Design an 8-inch propeller for a long-range quadcopter that turns clockwise seen from above. Each aircraft has two of them, so 10,000 a year, and pilots break many more.

- Thrust: 29 N upward at about 19,000 rpm, for 0.37 N m.
- The axis of the next propeller is 218 mm away.
- It sits on a metal face 13 mm across with 36 radial teeth up to 0.48 mm deep, which should bed into it.
- A 4.98 mm journal centres it. Above that is an M5 thread, which ends 15.5 mm above the seat.
- The nut on top is 7.1 mm high, with a flange of 11.8 mm.
- It must run smoothly, since the camera and gyro share the frame.
- Outdoor use, with grass and grit strikes.

Thin twisted blades in this number call for injection moulding. PA6-GF30 is stiff enough to hold the twist and still lets the seat's teeth bed in.

Three blades reach 203 mm in diameter, which leaves 15 mm to the next propeller. The pitch is 102 mm, eased toward the root to at most 24 degrees. Measured along the axis, the blade thins from 3.65 mm at a radius of 10 mm to 0.58 mm at the tip. At 19,000 rpm a blade of about 2.9 g, centred at 46 mm, pulls with some 530 N. Over about 31 mm² at the root that is 17 MPa, before bending. The trailing edge keeps a land of 0.5 mm so that the filled nylon reaches it.

The hub is 14 mm across and 7.2 mm high, so the nut gets its full thread. Six pockets from below leave walls of 1.2 to 2.6 mm in place of a 4.5 mm lump that would sink. The bore is reamed to 5 mm after moulding, for true running.

Above and between the blades the upper mould half shapes the hub's side, which narrows upward by 0.8 degrees. Under the blades only the lower half can shape it, and there the same taper would make an undercut of up to 0.07 mm. These three stretches therefore widen upward by 0.8 degrees, from 14 mm across at the seat. They stand out from the rest by up to 0.17 mm and end in flanks of about 5 degrees, where the mould's halves shut on each other.

The part in CadQuery (millimetres):

```python
"""Propeller CW."""

import math
import cadquery as cq

BLADES = 3
PITCH = 101.6
STEEPEST = 24
CAMBER = 0.035
HUB_D, HUB_H, HUB_DRAFT, PROP_BORE = 14, 7.2, 0.8, 5
HUB_POCKETS, POCKET_D, POCKET_DEPTH = 6, 2.2, 5.5
HUB_FOOT = [(5.3, -1), (4.75, 5.45), (-4.7, 1.24), (-4.9, -1)]  # seen along the blade, y and height: its top lies in the blade but for some 0.3 mm at each end, its flanks lean 5 degrees
HUB_CUT = -66  # degrees from a blade: each blade's third of the hub starts here, between two feet
TRAILING_EDGE = 0.55  # along the axis: a land of 0.5 at the steepest pitch, which the filled nylon fills
BLADE = [(4.5, 4.2, -4.2, 3.3, 4.4), (10, 6.2, -5.8, 3.6, 3.6), (16, 8.5, -7.1, 3.9, 3.0), (23, 10.3, -8.3, 4.3, 2.5), (31, 11.2, -9.1, 4.5, 2.1), (41, 11.4, -9.1, 4.4, 1.9),
         (52, 10.8, -8.8, 4.2, 1.7), (62, 9.9, -8.4, 4.0, 1.6), (73, 8.3, -7.9, 3.8, 1.4), (83, 6.6, -7.3, 3.5, 1.2), (91, 4.8, -6.8, 3.2, 1.1), (96, 3.5, -6.5, 3.0, 1.0),
         (99, 1.8, -6.3, 2.8, 0.9), (100.6, -0.3, -6.2, 2.6, 0.7), (101.4, -2.6, -6.1, 2.4, 0.5)]
AEROFOIL = [(0.04, 0.54), (0.13, 0.85), (0.3, 1), (0.5, 0.88), (0.75, 0.5), (1, 0)]  # share of the chord from the nose, share of the thickness
DRAFT = 1


def blade_rows(count=28):
    """The blade's rows at even steps along its leading edge, on smooth curves through the given ones."""
    steps = [math.hypot(b[0] - a[0], b[1] - a[1]) for a, b in zip(BLADE, BLADE[1:])]
    rates = [[(v - u) / h for u, v in zip(a, b)] for a, b, h in zip(BLADE, BLADE[1:], steps)]
    slopes = [rates[0], *([2 * p * q / (p + q) if p * q > 0 else 0 for p, q in zip(a, b)] for a, b in zip(rates, rates[1:])), rates[-1]]
    rows = []
    for i in range(count):
        s, k = i * sum(steps) / (count - 1), 0
        while k < len(steps) - 1 and s > steps[k]:
            s, k = s - steps[k], k + 1
        t, h = s / steps[k], steps[k]
        rows.append([(1 + 2 * t) * (1 - t) ** 2 * a + t * (1 - t) ** 2 * h * p + t * t * (3 - 2 * t) * b + t * t * (t - 1) * h * q
                     for a, b, p, q in zip(BLADE[k], BLADE[k + 1], slopes[k], slopes[k + 1])])
    return rows


def mean_line(row, share):
    """The point of a blade's mean line at that share of the chord from its nose."""
    r, lead, trail, height, _ = row
    slope = ((2 * math.pi * r / PITCH) ** 8 + math.tan(math.radians(STEEPEST)) ** -8) ** (-1 / 8)  # true pitch, eased off toward the root
    chord = lead - trail
    return cq.Vector(r, lead - share * chord, height + chord * (slope * (0.5 - share) + 4 * CAMBER * share * (1 - share)))


def blade_section(row):
    """One curve from the trailing edge along the face, round the nose and along the back."""
    stations = [*((-1, *station) for station in reversed(AEROFOIL)), (0, 0, 0), *((1, *station) for station in AEROFOIL)]
    rim = [mean_line(row, share) + cq.Vector(0, 0, way * (row[4] * full + TRAILING_EDGE * share ** 2) / 2) for way, share, full in stations]
    curve = cq.Edge.makeSpline(rim, parameters=[1 + way * math.sqrt(share) for way, share, _ in stations])
    return cq.Wire.assembleEdges([curve, cq.Edge.makeLine(rim[-1], rim[0])])


def hub_pockets():
    pocket = cq.Solid.makeCone(POCKET_D / 2, POCKET_D / 2 - POCKET_DEPTH * math.tan(math.radians(DRAFT)), POCKET_DEPTH)
    return (
        cq.Workplane("XY")
        .polarArray((HUB_D + PROP_BORE) / 4, 180 / HUB_POCKETS, 360, HUB_POCKETS)
        .eachpoint(lambda loc: pocket.moved(loc))
    )


def hub_foot():
    """The hub's side under one blade: the lower mould half forms it, so it widens upward."""
    r = HUB_D / 2 + 0.02  # just clear of the hub's own edge
    side = cq.Workplane("YZ", origin=(HUB_D / 4, 0, 0)).polyline(HUB_FOOT).close().extrude(HUB_D / 2)
    return (
        cq.Workplane(obj=cq.Solid.makeCone(r, r + HUB_H * math.tan(math.radians(HUB_DRAFT)), HUB_H))
        .rotate((0, 0, 0), (0, 0, 1), 180 / BLADES)
        .intersect(side)
    )


def make_propeller_ccw():
    blade = cq.Workplane(obj=cq.Solid.makeLoft([blade_section(row) for row in blade_rows()]))
    foot = hub_foot()
    reach = 2.2 * BLADE[-1][0]  # the cutting triangle's sides, long enough to hold the whole blade
    cuts = [math.radians(HUB_CUT + k * 360 / BLADES) for k in (0, 1)]
    sector = (
        cq.Workplane("XY", origin=(0, 0, -1))
        .polyline([(0, 0), *[(reach * math.cos(a), reach * math.sin(a)) for a in cuts]])
        .close()
        .extrude(2 * HUB_H)
    )
    third = (  # one blade with its share of the hub, so that the copies meet on flat faces only
        cq.Workplane(obj=cq.Solid.makeCone(HUB_D / 2, HUB_D / 2 - HUB_H * math.tan(math.radians(HUB_DRAFT)), HUB_H))
        .rotate((0, 0, 0), (0, 0, 1), 180 / BLADES)
        .union(foot)
        .union(blade)
        .intersect(sector)
    )
    others = cq.Workplane("XY")
    for k in range(1, BLADES):
        others = others.add(third.rotate((0, 0, 0), (0, 0, 1), k * 360 / BLADES))
    bore = cq.Workplane("XY", origin=(0, 0, -1)).circle(PROP_BORE / 2).extrude(2 * HUB_H)
    return third.union(others).cut(hub_pockets()).cut(bore)


result = make_propeller_ccw().mirror("XZ")
```
